A generator is built round the end of a small engine's crankshaft. Its winding stands still inside a spinning magnet cup, with an air gap of only 0.5 mm. Something must hold the winding to the crankcase. Heights are from the crankcase's face.

- Crankcase: 64 mm across, with four M4 threads on a 52 mm circle and a centring boss, 27.95 mm across and 3 mm high. The 14 mm crankshaft turns inside.
- Winding: bore 36.06 mm, 30 mm long, starting at 16 mm.
- Cup: 86 mm across, open end at 16 mm, inside of its end wall at 48 mm.
- Three 6 mm leads leave toward the aircraft's front, past the crankcase, and must not touch the cup.
- Reaction torque 5.4 N m at peak. The winding runs hot and needs air.
- One per aircraft, 100 a year.

The 0.5 mm air gap decides this piece: everything that centres the winding should be turned together. I use 6061-T6, which also carries heat to the crankcase.

A 28 mm bore fits over the crankcase's boss with 0.05 mm of play. The 36 mm hub takes the winding, and a 42 mm shoulder sets its foot at 16 mm. The hub ends at 44 mm, 4 mm short of the cup's end wall. The winding has 0.06 mm of play on the hub, and epoxy for 200 °C bonds it there. Over 27.5 mm of hub, or 3110 mm², peak torque shears the bond with only 5400 / (18 x 3110) = 0.1 MPa. The flange's screws go in first, because the winding covers them.

The flange is 88 mm across and 4 mm thick. Four M4 screws hold it; peak torque loads each with 5.4 / (4 x 0.026) = 52 N. The 12 mm between flange and cup leaves room for screw heads and leads.

Three 8 mm holes at the front take the leads in bushes. On a 75 mm circle their inner edges lie at 33.5 mm radius, just outside the crankcase's 32 mm. Seven 11 mm holes round the rear half of the rim let cooling air through. All holes are drilled in a jig after turning.

The model, in CadQuery:

```python
"""Generator adapter."""

import math
import cadquery as cq

CLEAR = {2.5: 2.9, 3: 3.4, 4: 4.5, 5: 5.5}
ADAPTER_D, ADAPTER_T, ADAPTER_PCD, ADAPTER_HUB_D, ADAPTER_BORE, ADAPTER_LENGTH = 88, 4, 52, 36, 28, 44
PHASE_PCD = 75
PHASE_ANGLES = (-110, -90, -70)
PHASE_HOLE = 8
ADAPTER_VENT_PCD, ADAPTER_VENT = 72, 11  # cooling air
GENERATOR_FROM = 16

PHASE_WAYS = [(PHASE_PCD / 2 * math.cos(math.radians(angle)), PHASE_PCD / 2 * math.sin(math.radians(angle))) for angle in PHASE_ANGLES]

adapter = (
    cq.Workplane("XZ")
    .polyline([(ADAPTER_BORE / 2, 0), (ADAPTER_D / 2, 0), (ADAPTER_D / 2, ADAPTER_T), (21, ADAPTER_T), (21, GENERATOR_FROM), (ADAPTER_HUB_D / 2, GENERATOR_FROM),
               (ADAPTER_HUB_D / 2, ADAPTER_LENGTH - 0.5), (ADAPTER_HUB_D / 2 - 0.5, ADAPTER_LENGTH), (ADAPTER_BORE / 2, ADAPTER_LENGTH)])
    .close()
    .revolve(360, (0, 0, 0), (0, 1, 0))
    .cut(cq.Workplane("XY").polarArray(ADAPTER_PCD / 2, 45, 360, 4).circle(CLEAR[4] / 2).extrude(ADAPTER_T))
    .cut(cq.Workplane("XY").pushPoints(PHASE_WAYS).circle(PHASE_HOLE / 2).extrude(ADAPTER_T))
    .cut(cq.Workplane("XY").polarArray(ADAPTER_VENT_PCD / 2, 0, 180, 7).circle(ADAPTER_VENT / 2).extrude(ADAPTER_T))
)

result = adapter
```
